The crossbar of a standing support is a steel channel, open toward the user's belly. Its middle has to be closed so that nothing catches there. The datum is the centre of the opening.

- The channel is 90 mm high outside, with flanges 3.04 mm thick whose edges form the opening. The middle section is 96 mm wide; beyond it the bar bends 9° toward the user and must stay open.
- A 34 mm tube enters from below, leaning 16.5° away from the user. It breaks through the plane of the opening in an arch about 23 mm wide at the bar's lower edge and 15 mm high. The lower flange is slotted for it, 34.2 mm wide and open at the flange's edge.
- Loads are knocks, wiping and the user's lean only.
- The user may lean against it, so no edge may be sharp.
- One per stand, 100 a year.

With no more than a lean to bear, a flat sheet does: mild steel, 1.52 mm thick, laser-cut, tumbled to take the edges off, and painted together with the bar. Even 300 N, spread over the 84 mm between the flanges, bends it to only some 85 N/mm², and mild steel yields at 235.

It is 96 mm wide, the length of the straight middle. Its height is 86.96 mm, so that the upper and lower edges lie half way across the flanges. That leaves a 1.52 mm step along each, where a small fillet weld has room without standing proud of the bar. At the tube's slot there is no flange to weld to: the lower weld stops 17 mm from the middle on each side, and the last 4 mm of the cover beside the notch stand free.

The tube needs a notch in the lower edge: 26 mm wide and 17 mm high, with R9 corners. At the cover's lower edge the tube is about 22 mm wide, so some 2 mm stay free on each side, and 3 mm above it. The tube's lean can therefore scatter a little without the cover having to be trimmed.

CAD program (build123d, mm):

```python
"""Bar cover."""

from build123d import *

Z = (0, 0, 1)
DRILL_POINT = 0.3  # point length over diameter
BAR_H = 90
BAR_T = 3.04
BAR_CENTRE_HALF = 48
COVER_T = 1.52
COVER_NOTCH = (26, 17)


def turned(profile):
    """The (radius, z) profile revolved about Z."""
    with BuildPart() as part:
        with BuildSketch(Plane.XZ):
            Polygon(*profile, align=None)
        revolve(axis=Axis.Z)
    return part.part


def aimed(at, along):
    """The place whose +Z points along."""
    return Location(Plane(origin=at, z_dir=along))


def mouth(hole, lift=0):
    """The place of a screw that goes into the hole, its head lift above the mouth."""
    return aimed(hole.at, -Vector(hole.along)) * Pos(0, 0, lift)


def cutters(holes):
    """The room that drill, reamer, tap and countersink leave."""
    rooms = []
    for hole in holes:
        r = (hole.ream or hole.d) / 2
        if hole.sink:
            top = [(hole.sink / 2, 0), (r, r - hole.sink / 2)]
        elif hole.tap:
            top = [(hole.tap / 2, 0), (hole.tap / 2, -hole.tap_depth), (r, -hole.tap_depth)]
        else:
            top = [(r, 0)]
        rooms.append(mouth(hole) * turned([(0, 0), *top, (r, -hole.depth), (0, -hole.depth - DRILL_POINT * hole.d * (not hole.flat))]))
    return rooms


def bar_cover_flat():
    height = BAR_H - BAR_T
    with BuildSketch() as flat:
        Rectangle(2 * BAR_CENTRE_HALF, height)
        with Locations((0, -height / 2)):
            RectangleRounded(COVER_NOTCH[0], 2 * COVER_NOTCH[1], 9, mode=Mode.SUBTRACT)
    return flat.sketch


flat = bar_cover_flat()
thickness = COVER_T
holes = ()

with BuildPart() as part:
    extrude(flat, amount=thickness, dir=Z)
    if holes:
        add(cutters(holes), mode=Mode.SUBTRACT)

result = part.part
```
